Guests may take this robot by the forearm, which must feel like an arm. The piece is the soft cover over a hard core. 80 a year, indoors.

Distances run from the elbow axis toward the wrist.

- Core: a smooth oval shell from 70 to 200, everywhere 2 mm inside the finished form.
- Finished form: 70 × 67 mm at 67, 60 × 55 at 130, 49 × 40 at 190 and 49 × 38 at 214.
- Elbow cuff: ends at 69. The forearm turns against it by 80 degrees each way.
- Hand: its upper edge is an oval of 43 × 31 mm at 212. It bends 30 degrees both ways about the wrist axis, at 215.
- Screws in the core lie under the cover, so it must open without cutting or glue, again and again.

Softness and repeated stretching point to silicone, pressed in a mould in skin colour. The sleeve is widest at the elbow, so the mould's core draws out at that end.

The wall is 2.2 mm, while the form leaves 2 mm over the core. The sleeve is thus 0.2 mm a side too tight, and holds by its own stretch. To reach the screws it is rolled down toward the wrist.

It runs from 70 to 211, which leaves 1 mm to the turning cuff and 1 mm to the hand. The last 11 mm hang free beyond the core, and the wrist needs them. At 30 degrees the hand's edge swings up to about 205, inside the sleeve, and still clears the core's end at 200. The sleeve's inside is 44.6 mm wide there, so the 43 mm hand edge passes, and on that side the joint stays covered. On the other side the edge drops to about 220, and the gap below the sleeve grows from 1 mm to 9. That shows the joint, and can nip a fingertip as the hand straightens. The sleeve must therefore run on over the hand to 225, with a wall that thins to 1 mm beyond 214 and closes softly on the hand. That end bends with the wrist, and at 30 degrees it still laps 5 mm over the dropped edge. Until the sleeve is so changed, the wrist must keep within 10 degrees each way near guests, where the gap stays under 4 mm.

CAD program (build123d, mm):

```python
"""Forearm skin. It is rolled down to the wrist to open the core. The elbow axis is at z = 0 and the arm hangs, so distances toward the wrist are negative z."""

import math
from functools import cache
from itertools import accumulate
from build123d import *

X, Y, Z = Vector(1, 0, 0), Vector(0, 1, 0), Vector(0, 0, 1)
CUT = Mode.SUBTRACT
FAR = 2000


def both(v):
    return -v, v


def outline(corners, r=0):
    """A face through corners (u, v) or (u, v, radius)."""
    at, ends, edges = [Vector(c[0], c[1]) for c in corners], [], []
    for k, p in enumerate(at):
        radius = corners[k][2] if len(corners[k]) > 2 else r
        a, b = (at[k - 1] - p).normalized(), (at[(k + 1) % len(at)] - p).normalized()
        half = math.radians(a.get_angle(b)) / 2
        back = radius / math.tan(half)
        ends.append((p + a * back, p + (a + b).normalized() * (radius / math.sin(half) - radius) if back > 1e-6 else None, p + b * back))
    for (start, middle, end), following in zip(ends, ends[1:] + ends[:1]):
        if middle is not None:
            edges.append(Edge.make_three_point_arc(start, middle, end))
        if (following[0] - end).length > 1e-6:
            edges.append(Edge.make_line(end, following[0]))
    return Face(Wire(edges))


def oblong(u, v, r=0):
    return outline([(min(u), min(v)), (max(u), min(v)), (max(u), max(v)), (min(u), max(v))], r)


def prism(face, axis, span):
    """A sketch drawn out along an axis. Its (u, v) are (y, z) along X, (x, z) along Y and (x, y) along Z."""
    plane = Plane.YZ if axis == X else Plane.XZ if axis == Y else Plane.XY
    return Solid.extrude((plane * face).moved(Location(axis * min(span))), axis * (max(span) - min(span)))


def cuboid(x, y, z):
    return prism(oblong(x, y), Z, z)


def flowing(rows):
    """A function from 0..1 to a row, on curves that pass through the rows and never overshoot them."""
    steps = [math.hypot(b[0] - a[0], max(abs(v - u) for u, v in zip(a[1:5], b[1:5]))) for a, b in zip(rows, rows[1:])]
    rates = [[(v - u) / h for u, v in zip(a, b)] for a, b, h in zip(rows, rows[1:], steps)]
    slopes = [rates[0], *([2 * p * q / (p + q) if p * q > 0 else 0 for p, q in zip(a, b)] for a, b in zip(rates, rates[1:])), rates[-1]]
    starts = [0, *accumulate(steps)]

    def row(f):
        k = max([0, *(i for i in range(len(steps)) if starts[i] <= f * starts[-1])])
        h = steps[k]
        t = (f * starts[-1] - starts[k]) / h
        return [(1 + 2 * t) * (1 - t) ** 2 * a + t * (1 - t) ** 2 * h * p + t * t * (3 - 2 * t) * b + t * t * (t - 1) * h * q for a, b, p, q in zip(rows[k], rows[k + 1], slopes[k], slopes[k + 1])]

    return row


def surface(rows, relief=None, crowd=0):
    """Points of a body through rows (z, x0, x1, y0, y1, fullness): f runs up it, t round it from the front (0) to the back (1 or -1)."""
    row = cache(flowing(rows))

    def point(f, t, inset=0):
        if inset:
            normal = (point(f, t + 0.004) - point(f, t - 0.004)).cross(point(f + 0.006, t) - point(f - 0.006, t)).normalized()
            return point(f, t) - normal * inset
        z, x0, x1, y0, y1, n = row(f)
        turn = math.pi * t - crowd * math.sin(math.pi * t)
        u, v = math.sin(turn), -math.cos(turn)
        r = (abs(u) ** n + abs(v) ** n) ** (-1 / n)
        p = Vector((x0 + x1 + (x1 - x0) * u * r) / 2, (y0 + y1 + (y1 - y0) * v * r) / 2, z)
        return relief(p, turn) if relief else p

    return point


@cache
def sculpt(rows, inset=0, relief=None, levels=24, around=10, crowd=0):
    """The loft through rows, set in by inset along its normals."""
    point, wires = surface(rows, relief, crowd), []
    for k in range(levels):
        f = k / (levels - 1)
        ring = [point(f, j / around, inset) for j in range(-around, around)]
        if k in (0, levels - 1):
            level = sum(p.Z for p in ring) / len(ring)
            ring = [Vector(p.X, p.Y, level) for p in ring]
        ring += ring[:2]
        back, front = ((ring[j + 1] - ring[j - 1]) * (2 / 3) - (ring[(j + 2) % (2 * around)] - ring[j - 2]) / 12 for j in (2 * around, around))
        halves = ((ring[: around + 1], (back, front)), (ring[around:-1], (front, back)))
        wires.append(Wire([Edge.make_spline(points, ways, parameters=list(range(around + 1)), scale=False) for points, ways in halves]))
    return Solid.make_loft(wires)


def centred(*rows):
    """Rows (z, half width, y0, y1, fullness) of a body that is symmetric about x = 0."""
    return tuple((z, -w, w, y0, y1, n) for z, w, y0, y1, n in rows)


def between(low, high):
    return cuboid(both(FAR), both(FAR), (low, high))


FOREARM_ROWS = centred((-214, 24.5, -19, 19, 2.4), (-190, 24.5, -20, 20, 2.4), (-160, 27, -23.5, 23.5, 2.3), (-130, 30, -27.5, 27.5, 2.2), (-100, 34, -32, 32, 2.1), (-67, 35, -33.5, 33.5, 2))
SKIN_T = 2
SKIN_STRETCH = 0.2
FOREARM_SKIN_Z = (-211, -70)

with BuildPart() as skin:
    add(sculpt(FOREARM_ROWS) & between(*FOREARM_SKIN_Z))
    add(sculpt(FOREARM_ROWS, SKIN_T + SKIN_STRETCH), mode=CUT)

result = skin.part
```
